Please draw the moving plate of an electromagnetic holding brake, 3,000 a year. Springs push it onto a friction ring of 33 to 50 mm; the magnet pulls it back by 0.2 mm, or 0.3 mm when worn.

The magnet's poles are rings of 23 to 35 mm and 48 to 64 mm, with about 1.2 T in the inner one. On a 56 mm circle it has six springs, at 0°, 60° and so on, and three fixed 5 mm pillars at 90, 210 and 330°, which guide the plate and take its 2.4 N m. At 30, 150 and 270° on the same circle, screw heads 5.5 mm wide and 3 mm high stand on the pole face and must stay reachable with the plate in place. A 20 mm sleeve turns in the middle. Wires run outside 64 mm.

The plate closes the magnet's circuit, so it is soft S235 and covers both poles: 64 mm outside, 23 mm bore.

Flux sets the thickness. All of the inner pole's 547 mm² has to cross the plate at the 35 mm circle. At 3.8 mm that section is π × 35 × 3.8 = 418 mm², so the steel works at 1.2 × 547 / 418 = 1.6 T. A 3 mm plate would need 2 T and saturate.

Three notches 6.5 mm wide open to the rim. They clear the screw heads by 0.5 mm and let a driver through. Three 5.1 mm holes slide on the pillars, each of which takes 2,400 / 3 / 28 = 29 N.

The outline is laser-cut. The holes are then drilled and reamed, and both faces ground, because a travel of 0.2 mm leaves no room for a bent plate.

CAD program (FreeCAD, mm):

```python
"""Brake armature."""

import math
import FreeCAD as App
import Part
from FreeCAD import Vector

BRAKE_D = 64
BRAKE_BORE = 23
BRAKE_CIRCLE = 56
PILLAR_ANGLES = (90, 210, 330)
POST_ANGLES = (30, 150, 270)
ARMATURE_T = 3.8
GUIDE_D, NOTCH_W = 5.1, 6.5


def polar(r, angle):
    return r * math.cos(math.radians(angle)), r * math.sin(math.radians(angle))


def on_circle(d, angles):
    return [polar(d / 2, a) for a in angles]


PILLAR_HOLES = on_circle(BRAKE_CIRCLE, PILLAR_ANGLES)


def notch(angle, thickness):
    """A round-bottomed notch, open to the rim."""
    r = NOTCH_W / 2
    inner, outer = BRAKE_CIRCLE / 2, BRAKE_CIRCLE / 2 + 6
    a, b = Vector(inner, r, 0), Vector(inner, -r, 0)
    c, d = Vector(outer, -r, 0), Vector(outer, r, 0)
    wire = Part.Wire([
        Part.Arc(a, Vector(inner - r, 0, 0), b).toShape(),
        Part.LineSegment(b, c).toShape(),
        Part.LineSegment(c, d).toShape(),
        Part.LineSegment(d, a).toShape(),
    ])
    solid = Part.Face(wire).extrude(Vector(0, 0, thickness))
    return solid.rotated(Vector(0, 0, 0), Vector(0, 0, 1), angle)


def notched_disc(bore, thickness):
    """A brake plate, with three notches for the heads of the mounting screws and their driver."""
    disc = Part.makeCylinder(BRAKE_D / 2, thickness)
    # the seam of the rim falls in the first notch
    disc.rotate(Vector(0, 0, 0), Vector(0, 0, 1), POST_ANGLES[0])
    disc = disc.cut(Part.makeCylinder(bore / 2, thickness))
    for angle in POST_ANGLES:
        disc = disc.cut(notch(angle, thickness))
    return disc


part = notched_disc(BRAKE_BORE, ARMATURE_T)
for x, y in PILLAR_HOLES:
    part = part.cut(Part.makeCylinder(GUIDE_D / 2, ARMATURE_T, Vector(x, y, 0)))

result = part.removeSplitter()
Part.show(result)
```
